- Visible upper cover of a robotic mower's floating body, outdoors all season.
- Datum: middle plane, rear axle, ground. Outer face and seam lines are given by the styling surface; gaps to neighbours 0.8 mm, but 0.4 mm round the nameplate and above the body's deck.
- Body seats, for 3.5 mm screws (side / ahead / height): 97/0/277, 220/262/190, 190/342/194, 104/374/214.5, on both sides.
- The body's deck, under the cover's lower edge: 187 high at 221 ahead, falling by 0.075 mm per mm toward the nose. From 450 ahead it steps down to 163 between the lamps.
- A tie of the body crosses under the antenna cap, 96 ahead, 16 mm wide and 283 high. The magnet in its middle reaches 283.5.
- Antenna on the chassis: 56 mm across, 160 ahead, from 277 to 297 high. The body moves 8 mm round it every way, and 2 more into rubber.
- The antenna cap's screw bosses end at height 287, at 48/76 and 28/224 on both sides.
- A glued nameplate, 1.5 thick, lies in the face from 283 to 319 ahead.
- The nose panel and two lamps adjoin in front.
- No screws or moulding marks in sight.
- 30,000 a year.

Sun and rain call for ASA, and the sculpted shape and number for moulding. The wall is 3.5 mm, so that a cover this wide stays stiff.

No screw may show, so eight bosses hang from the inside down to the body's seats and take their screws from below. The edge toward the body leans outward by up to 30 degrees, so the cover drops freely into its opening. It doesn't touch there, as the gap is 0.8 mm; the screws centre it, to 0.2 mm each way in the body's 3.9 mm holes.

Under the antenna cap the cover steps down to a shelf at height 287, with 3.9 mm holes for the cap's four screws. Its underside, at 283.5, clears the body's tie by 0.5 mm and just touches the tie's magnet. Any scatter, or glue under the magnet, would press the cover up, so the underside must get a hollow there, 12 mm across and 1 mm deep; 2.5 mm of wall remain over it. An opening of 76 x 80 mm lets the antenna through. It leaves about 10 mm at the sides and 12 fore and aft. The body's 8 mm of float, the rubber's 2 and the 0.2 at the screws need 10.2, so the sides fall just short: the opening must become 78 mm wide, which leaves about 11 there.

The plastic enters through a sprue 300 mm ahead of the axle. The 7 mm hole left there lies in the nameplate's recess, and the plate hides it.

The part in FreeCAD (millimetres):

```python
"""Top cover."""

import math
import FreeCAD as App
import Part
from FreeCAD import Vector

DRAFT = 1  # degrees, on moulded walls
PANEL_SCREW = dict(d=3.5, length=13, pilot=2.8, clear=3.9, boss=7)
WALL = 3.5
SEAM = 0.4
INLAY = 1.5  # the nameplate lies so deep in the wall
COVER_SEAM = [(-250, 54), (108, 54, 9), (116, 20), (119, -128, 24), (240, -200), (290, -232), (420, -232), (420, -560), (-250, -560)]  # at COVER_LEVEL
COVER_LEVEL, COVER_LEAN = 280, 30  # the seam's face leans out, so that the cover lies in it
CAP_SEAM = [(45, -53), (72, -67), (61, -131), (52, -197), (45, -250, 18)]
WING_SEAM = [(79, -2), (83, 38, 14), (106, 54)]
NOSE_SEAM = [(70, -350, 14), (80, -400), (88, -432), (102, -478), (102, -540)]
NOSE_STEP = 163
NAMEPLATE = [(46, -283, 7), (58, -319, 7)]
SPRUE_HOLE, COVER_SPRUE_Y = 7, -300  # where the cover's sprue is drilled out, under the nameplate
LAMP_SIDE = [(-354, 174), (-369, 191.5, 5), (-480, 180), (-480, 150), (-354, 150)]  # y, z
LAMP_FRONT = [(114, 157), (140, 190), (140, 200), (300, 200), (300, 157)]  # x, z
DECK_AT, DECK_SLOPE = (-221, 187), 0.075
BRIDGE_TOP = 214.5
COVER_SEATS = [(220, -262, 190), (190, -342, 194), (104, -374, BRIDGE_TOP), (97, 0, 277)]  # screws from below, and the height where they join
CAP_SEATS, CAP_FLOOR = [(48, -76), (28, -224)], 287
ANTENNA_Y = -160
SKIN = (
    ((0, 101, 253), (0, 142, 253), (0, 171, 254), (0, 181, 257), (0, 191, 257), (0, 201, 254), (0, 208, 249), (0, 214, 242), (0, 220, 235),
     (0, 226, 227), (0, 232, 217), (0, 236, 205), (0, 239, 190), (0, 240, 166), (0, 242, 131), (0, 244, 80), (0, 246, 30)),  # tail, in the middle plane
    ((0, 99, 253), (15, 142, 253), (29, 172, 254), (32, 182, 258), (35, 191, 258), (37, 200, 255), (40, 207, 250), (43, 213, 243), (46, 219, 236),
     (49, 225, 228), (52, 231, 218), (54, 235, 206), (56, 238, 191), (58, 239, 166), (59, 241, 131), (60, 243, 80), (61, 245, 30)),
    ((0, 96, 253), (29, 137, 253), (56, 169, 254), (63, 178, 261), (71, 185, 262), (81, 191, 259), (91, 197, 254), (98, 203, 248), (105, 209, 241),
     (111, 215, 232), (116, 221, 221), (120, 226, 208), (123, 230, 191), (125, 232, 167), (126, 234, 131), (127, 236, 80), (128, 238, 30)),
    ((0, 92, 253), (37, 124, 253), (69, 150, 254), (78, 158, 267), (87, 163, 269), (101, 168, 265), (115, 172, 260), (129, 177, 256), (143, 185, 251),
     (153, 191, 242), (160, 196, 229), (165, 200, 212), (169, 205, 193), (172, 207, 167), (173, 209, 131), (175, 211, 80), (177, 213, 30)),  # rear corner
    ((0, 86, 253), (41, 106, 253), (74, 123, 254), (82, 127, 276), (93, 129, 279), (109, 131, 272), (123, 134, 268), (140, 137, 267), (166, 144, 275),
     (181, 149, 276), (196, 152, 265), (200, 155, 244), (203, 158, 202), (204, 159, 172), (206, 160, 131), (208, 161, 80), (210, 162, 30)),
    ((0, 76, 253), (41, 86, 253), (72, 93, 254), (80, 94, 285), (91, 95, 288), (107, 96, 281), (123, 97, 273), (142, 99, 272), (170, 102, 296),
     (184, 104, 299), (224, 105, 293), (228, 106, 268), (230, 107, 222), (231, 107, 171), (233, 107, 131), (235, 108, 80), (237, 109, 30)),
    ((0, 56, 254), (39, 58, 254), (68, 58, 255), (75, 58, 291), (88, 58, 293), (105, 58, 289), (120, 58, 277), (140, 58, 273), (171, 60, 308),
     (184, 61, 311), (239, 60, 307), (243, 61, 278), (245, 61, 231), (247, 61, 171), (249, 61, 131), (251, 61, 80), (253, 61, 30)),  # wheel arch, toward the rear
    ((0, 15, 256), (35, 15, 256), (63, 15, 257), (70, 15, 296), (85, 15, 297), (102, 15, 293), (119, 15, 279), (140, 15, 273), (172, 17, 309),
     (185, 17, 311), (241, 16, 308), (244, 16, 278), (246, 16, 231), (248, 16, 171), (250, 16, 131), (252, 16, 80), (254, 16, 30)),
    ((0, -13, 258), (31, -13, 258), (57, -12, 259), (66, -14, 299), (82, -15, 299), (99, -15, 295), (118, -17, 279), (140, -18, 272), (174, -22, 308),
     (188, -23, 310), (241, -24, 308), (244, -24, 278), (246, -24, 231), (248, -24, 171), (250, -24, 131), (252, -24, 80), (254, -24, 30)),
    ((0, -29, 261), (27, -29, 261), (50, -27, 263), (63, -35, 301), (80, -38, 300), (97, -40, 294), (117, -43, 278), (141, -48, 271), (178, -53, 303),
     (193, -54, 306), (240, -56, 305), (243, -56, 277), (245, -56, 231), (247, -56, 171), (249, -57, 131), (251, -57, 80), (253, -57, 30)),  # wheel arch, toward the front
    ((0, -43, 303), (25, -43, 303), (47, -45, 303), (61, -54, 302), (78, -62, 301), (95, -67, 293), (116, -73, 276), (141, -80, 270), (182, -85, 285),
     (196, -87, 287), (229, -89, 286), (233, -89, 262), (235, -89, 222), (237, -90, 166), (245, -93, 127), (250, -93, 80), (254, -93, 30)),
    ((0, -70, 303), (24, -72, 303), (45, -78, 302), (60, -85, 301), (76, -92, 300), (93, -99, 291), (115, -107, 274), (140, -114, 268), (176, -117, 261),
     (191, -119, 259), (209, -121, 254), (212, -121, 234), (214, -121, 205), (217, -122, 150), (244, -125, 125), (251, -125, 80), (258, -125, 30)),
    ((0, -105, 302), (23, -106, 302), (43, -110, 301), (58, -115, 300), (74, -122, 298), (90, -128, 290), (114, -133, 273), (136, -138, 264), (161, -146, 241),
     (175, -149, 229), (187, -153, 218), (190, -154, 201), (192, -154, 186), (195, -155, 135), (245, -158, 126), (254, -158, 82), (265, -157, 30)),  # front of the arch
    ((0, -130, 301), (22, -132, 301), (41, -136, 300), (56, -143, 299), (71, -149, 297), (85, -155, 289), (108, -161, 270), (130, -165, 250), (150, -173, 227),
     (165, -178, 211), (178, -181, 198), (188, -182, 189), (193, -182, 176), (197, -182, 131), (249, -185, 124), (257, -186, 82), (270, -187, 30)),
    ((0, -151, 300), (21, -155, 300), (39, -161, 299), (54, -169, 298), (68, -176, 296), (81, -182, 288), (103, -189, 266), (125, -194, 245), (147, -197, 224),
     (166, -200, 207), (181, -203, 195), (194, -203, 188), (199, -203, 175), (203, -203, 129), (252, -208, 123), (260, -210, 82), (272, -212, 30)),  # waist
    ((0, -166, 299), (20, -173, 299), (37, -183, 298), (51, -193, 297), (65, -202, 295), (76, -209, 286), (99, -214, 262), (122, -215, 242), (151, -219, 234),
     (183, -223, 216), (204, -225, 198), (221, -225, 188), (226, -225, 175), (230, -227, 127), (256, -232, 121), (263, -234, 82), (273, -236, 30)),
    ((0, -175, 298), (19, -187, 298), (35, -201, 297), (48, -215, 296), (61, -226, 294), (72, -233, 285), (94, -238, 259), (116, -241, 243), (161, -245, 238),
     (202, -252, 222), (231, -254, 202), (246, -254, 189), (250, -254, 175), (253, -256, 131), (260, -258, 117), (265, -260, 82), (273, -262, 30)),  # shoulder
    ((0, -181, 298), (17, -196, 298), (32, -214, 296), (44, -233, 294), (56, -246, 293), (66, -254, 284), (88, -266, 259), (110, -276, 243), (161, -288, 236),
     (207, -296, 221), (239, -300, 203), (254, -302, 186), (258, -302, 172), (261, -303, 143), (264, -304, 119), (268, -305, 82), (274, -307, 30)),
    ((0, -185, 298), (14, -202, 298), (27, -224, 295), (39, -245, 293), (50, -259, 292), (60, -271, 283), (81, -293, 260), (103, -315, 243), (150, -334, 234),
     (201, -348, 216), (235, -357, 197), (249, -361, 181), (254, -363, 168), (257, -364, 149), (263, -365, 131), (268, -367, 82), (274, -369, 30)),
    ((0, -188, 298), (11, -206, 298), (22, -230, 294), (31, -252, 292), (42, -267, 291), (54, -280, 283), (70, -309, 260), (90, -337, 242), (132, -369, 231),
     (181, -395, 212), (215, -411, 190), (229, -417, 175), (236, -422, 165), (238, -423, 149), (246, -429, 134), (250, -433, 83), (254, -437, 30)),  # front corner
    ((0, -190, 298), (8, -209, 298), (16, -234, 294), (22, -256, 291), (30, -270, 290), (41, -284, 282), (52, -316, 259), (68, -347, 242), (101, -391, 228),
     (136, -427, 207), (161, -447, 185), (170, -455, 170), (175, -461, 161), (176, -463, 147), (182, -473, 132), (185, -480, 82), (188, -485, 30)),
    ((0, -192, 298), (4, -211, 298), (8, -236, 294), (11, -258, 291), (16, -272, 290), (22, -286, 281), (28, -320, 257), (37, -351, 242), (55, -403, 227),
     (72, -447, 205), (84, -474, 182), (89, -486, 167), (91, -491, 156), (92, -494, 137), (95, -504, 121), (97, -509, 82), (98, -513, 30)),
    ((0, -194, 298), (0, -213, 298), (0, -237, 294), (0, -259, 291), (0, -273, 290), (0, -287, 281), (0, -321, 257), (0, -352, 242), (0, -406, 227),
     (0, -451, 205), (0, -484, 182), (0, -496, 167), (0, -500, 152), (0, -503, 124), (0, -511, 108), (0, -513, 78), (0, -516, 30)),  # nose, in the middle plane
)
SKIN_CREASES = ((2, 0, 9), (3, 0, 10), (4, 5, 22), (6, 0, 12), (7, 0, 12), (8, 4, 12), (9, 4, 12), (10, 3, 12), (13, 11, 22), (14, 11, 22))
SKIN_FOLDS = ((9, 0, 2), (10, 0, 2), (6, 8, 12), (9, 8, 12), (12, 6, 8), (14, 8, 13), (15, 8, 9))

# how a profile drawn in XY is turned
XY = App.Rotation()
YZ = App.Rotation(Vector(1, 1, 1), 120)
XZ = App.Rotation(Vector(1, 0, 0), 90)


def outline(points, grow=0.0):
    """A closed wire through corners (a, b) or (a, b, radius), grown outward."""
    corners, arcs = [Vector(p[0], p[1], 0) for p in points], []
    turn = math.copysign(1, sum(a.cross(b).z for a, b in zip(corners, corners[1:] + corners[:1])))
    for k, given in enumerate(points):
        p = corners[k]
        a, b = (p - corners[k - 1]).normalize(), (corners[(k + 1) % len(corners)] - p).normalize()
        out, bend = Vector(a.y + b.y, -a.x - b.x, 0).normalize() * turn, math.atan2(a.cross(b).z, a.dot(b)) * turn
        p = p + out * (grow / math.cos(bend / 2))
        if len(given) > 2 and given[2]:
            r = math.copysign(max(given[2] + grow * math.copysign(1, bend), 0.2), bend)
            arcs.append([p - a * (r * math.tan(bend / 2)), p - out * (r * (1 / math.cos(bend / 2) - 1)), p + b * (r * math.tan(bend / 2))])
        else:
            arcs.append([p])
    edges = []
    for this, following in zip(arcs, arcs[1:] + arcs[:1]):
        if len(this) > 1:
            edges.append(Part.Arc(*this).toShape())
        edges.append(Part.makeLine(this[-1], following[0]))
    return Part.Wire(edges)


def lean(height, draft=DRAFT):
    return abs(height) * math.tan(math.radians(draft))


def prism(points, start, end, draft=0, grow=0.0, on=XY):
    """The outline, as it is at start, carried to end and narrowing by the draft."""
    first = outline(points, grow)
    first.Placement = App.Placement(on.multVec(Vector(0, 0, start)), on)
    if not draft:
        return Part.Face(first).extrude(on.multVec(Vector(0, 0, end - start)))
    last = outline(points, grow - lean(end - start, draft))
    last.Placement = App.Placement(on.multVec(Vector(0, 0, end)), on)
    return Part.makeLoft([first, last], True, True)


def across(points, grow=0.0, start=-30, end=330):
    """A side view (y, z) carried across the left half."""
    return prism(points, start, end, grow=grow, on=YZ)


def lengthwise(points, front, rear, grow=0.0):
    """A front view (x, z) carried from front to rear."""
    return prism(points, -front, -rear, grow=grow, on=XZ)


def peg(x, y, start, end, d, draft=0):
    """A round boss or hole, d across at start, narrowing toward end by the draft."""
    if not draft:
        return Part.makeCylinder(d / 2, end - start, Vector(x, y, start))
    return Part.makeCone(d / 2, d / 2 - lean(end - start, draft), end - start, Vector(x, y, start))


def pilot(x, y, mouth, floor, screw=PANEL_SCREW):
    """The moulded hole for a thread-forming screw."""
    return peg(x, y, mouth, floor, screw["pilot"] + 0.1, 0.55)


def oblong(x, y, width, length, r=0):
    return [(x + a * width / 2, y + b * length / 2, r) for a, b in ((-1, -1), (1, -1), (1, 1), (-1, 1))]


def height(solid, x, y):
    """The top of a solid over a point of the floor."""
    return max(v.Z for v in Part.makeLine(Vector(x, y, 0), Vector(x, y, 400)).common(solid).Vertexes)


def hanging(solid, x, y, foot, screw=PANEL_SCREW):
    """A screw boss that hangs from the roof of a room down to foot."""
    roof = height(solid, x, y)
    return peg(x, y, foot, roof + 12, screw["boss"], -0.5).cut(pilot(x, y, foot, roof - 0.5, screw))


def flipped(p):
    return Vector(-p.x, p.y, p.z)


def halved(line, crisp):
    """One round of corner cutting; the points named in crisp stay and make a crease. The first and last point only give the end directions."""
    out = [(line[0] + line[1]) / 2]
    for k, (a, b, c) in enumerate(zip(line, line[1:], line[2:])):
        out += [b if k in crisp else (a + b * 6 + c) / 8, (b + c) / 2]
    return out


def blended(line, t):
    """Point and direction at t on the smooth curve that a line of points spans."""
    k = min(int(t), len(line) - 4)
    (a, b, c, d), f = line[k:k + 4], t - k
    point = (a * (1 - f) ** 3 + b * (4 - 6 * f * f + 3 * f ** 3) + c * (1 + 3 * f + 3 * f * f - 3 * f ** 3) + d * f ** 3) / 6
    return point, (b - a) * (1 - f) ** 2 + (c - b) * (1 + 2 * f - 2 * f * f) + (d - c) * (f * f)


def faired(cage, creases, folds, count):
    """Evenly spaced sections, as points with their normals, of the smooth face that a cage spans. Each row of the cage starts on the middle plane."""
    rows = [[Vector(*p) for p in row] for row in cage]
    fan = rows[0][-1].x == 0
    rows = [halved([flipped(r[1]), *r, r[-1] * 2 - r[-2]], {j for j, a, b in creases if a <= i <= b}) for i, r in enumerate(rows)]
    beyond = lambda a, b: flipped(b) if fan and abs(b.x) > 1e-6 else a * 2 - b
    lines = [halved([beyond(c[0], c[1]), *c, beyond(c[-1], c[-2])], {i for i, a, b in folds if 2 * a <= abs(j - 1) <= 2 * b}) for j, c in enumerate(zip(*rows))]
    rows = [[blended(line, t)[0] for line in lines] for t in range(len(lines[0]) - 2)]
    run = [0]
    for a, b in zip(rows, rows[1:]):
        run.append(run[-1] + sum((p - q).Length for p, q in zip(a, b)))
    sections = []
    for s in [run[-1] * k / (count - 1) for k in range(count)]:
        k = min(sum(r <= s for r in run), len(run) - 1) - 1
        t = k + (s - run[k]) / (run[k + 1] - run[k])
        points, ways = zip(*[blended(line, t) for line in lines])
        spots, normals = [], []
        for j in range(len(lines) - 2):
            p, along = blended(points, j)
            n = blended(ways, j)[0].cross(along)
            spots.append(p)
            normals.append(Vector(n.x if p.x > 1e-6 else 0, n.y, n.z))
        if normals[0].Length <= 1e-3:
            normals[0] = Vector(normals[1])
        normals[-1] = Vector(normals[-1].x, normals[-1].y, 0 if fan else normals[-1].z)
        sections.append([(p, n.normalize()) for p, n in zip(spots, normals)])
    return sections


def curve(points, square=False):
    """A spline at even steps; square: it leaves the middle plane at a right angle."""
    start = Vector(points[1].x, 0, 0) if square else points[1] - points[0]
    end = points[-1] - points[-2]
    last = len(points) - 1
    # slopes at the points, for a curve of continuous curvature
    ratios, slopes = [0.0], [start]
    for k in range(1, last):
        ratios.append(1 / (4 - ratios[-1]))
        slopes.append(((points[k + 1] - points[k - 1]) * 3 - slopes[-1]) * ratios[-1])
    slopes.append(end)
    for k in range(last - 1, 0, -1):
        slopes[k] = slopes[k] - slopes[k + 1] * ratios[k]
    poles = [points[0], points[0] + start / 3]
    poles += [points[k] * 2 - points[k + 1] + (slopes[k] * 2 + slopes[k + 1]) / 3 for k in range(1, last)]
    poles += [points[-1] - end / 3, points[-1]]
    spline = Part.BSplineCurve()
    spline.buildFromPolesMultsKnots(poles, [4] + [1] * (last - 1) + [4], [float(k) for k in range(last + 1)], False, 3)
    return Part.Wire([spline.toShape()])


def enclosed(faces):
    """The solid within a closed set of faces."""
    shell = Part.makeCompound(faces)
    shell.sewShape()
    solid = Part.makeSolid(shell.Shells[0])
    if not solid.isValid():
        solid.fix(1e-7, 1e-7, 1e-7)
    return solid


def skin(depth=0.0):
    """The left half of the body as one solid, depth under its outer face."""
    sections = [[p - n * depth for p, n in s] for s in faired(SKIN, SKIN_CREASES, SKIN_FOLDS, 64)]
    face = Part.makeLoft([curve(s, s[1].x > 1e-6) for s in sections], False, False, False, 8).Faces[0]
    *middle, rim = sorted(face.Edges, key=lambda e: e.CenterOfMass.x)
    middle.sort(key=lambda e: e.CenterOfMass.y)
    chord = Part.Edge(rim.Vertexes[0], rim.Vertexes[1])
    return enclosed([face, Part.Face(Part.Wire([*middle, chord])), Part.Face(Part.Wire([rim, chord]))])


def whole(half):
    """A left half and its mirror image as one solid."""
    faces = [f for f in half.Faces if f.CenterOfMass.x > 1e-4]
    return enclosed(faces + [f.mirror(Vector(0, 0, 0), Vector(1, 0, 0)) for f in faces])


def moulding(outer, room, windows, space):
    piece = outer.common(space)
    for tool in (*windows, room):
        piece = piece.cut(tool)
    return piece


def deck_z(y):
    return DECK_AT[1] + (y - DECK_AT[0]) * DECK_SLOPE


def under_deck(drop=0.0):
    """All that lies under the deck's slope, with the step down at the nose."""
    block = across([(100, deck_z(100) - drop), (-600, deck_z(-600) - drop), (-600, 20), (100, 20)], start=-260, end=430)
    return block.cut(lengthwise([(-270, NOSE_STEP), (119, NOSE_STEP), (142, 192), (-270, 192)], -610, -450 + drop, grow=drop))


def cover_space(grow):
    """The space in the body that the top cover takes."""
    slant = Vector(math.tan(math.radians(COVER_LEAN)), 0, 1)
    foot = Part.Face(outline(COVER_SEAM, grow)).translated(Vector(0, 0, COVER_LEVEL) + slant * (150 - COVER_LEVEL))
    space = foot.extrude(slant * 180)
    return space.common(prism([(-10, CAP_SEAM[0][1]), *CAP_SEAM[:2], *WING_SEAM[:2], (112, 58), (330, 58), (330, -550), (-10, -550)], 140, 340, grow=grow))


def inlay_seat(points, grow=SEAM):
    return prism(points, 235, 330, grow=grow).cut(skin(INLAY))


def cover_forms():
    inner = skin(WALL)
    cap = [(-10, -40), (CAP_SEAM[0][0], -40), *CAP_SEAM, (-10, -252)]
    # under the antenna cap
    floor = prism([(-10, -56), (44, -56), (69, -69), *CAP_SEAM[2:], (-10, -252)], CAP_FLOOR - WALL, 320, -DRAFT, grow=WALL)
    floor = floor.cut(prism(oblong(0, ANTENNA_Y, 76, 80, 14), 270, 330, DRAFT))
    room = inner.cut([floor, *(hanging(inner, *seat) for seat in COVER_SEATS)])
    kept = cover_space(-SEAM).cut([under_deck(-SEAM), lamp_space(SEAM)])
    kept = kept.fuse([peg(x, y, z, z + 30, 12) for x, y, z in COVER_SEATS[3:]]).removeSplitter()
    cap_seat = prism(cap, CAP_FLOOR, 330, -DRAFT, grow=SEAM)
    cap_seat = cap_seat.fuse([peg(x, y, 270, 300, PANEL_SCREW["clear"]) for x, y in CAP_SEATS])
    nose = prism([(-10, -349), *NOSE_SEAM, (-10, -540)], 140, 270, grow=SEAM)
    seat = inlay_seat([(-10, NAMEPLATE[0][1]), *NAMEPLATE, (-10, NAMEPLATE[1][1])])
    return skin(), room, [cap_seat, nose, seat, peg(0, COVER_SPRUE_Y, 235, 330, SPRUE_HOLE)], kept


def make_top_cover():
    return whole(moulding(*cover_forms()))


def lamp_space(grow):
    return across(LAMP_SIDE, grow).common(lengthwise(LAMP_FRONT, -520, -300, grow))


result = make_top_cover()
Part.show(result)
```
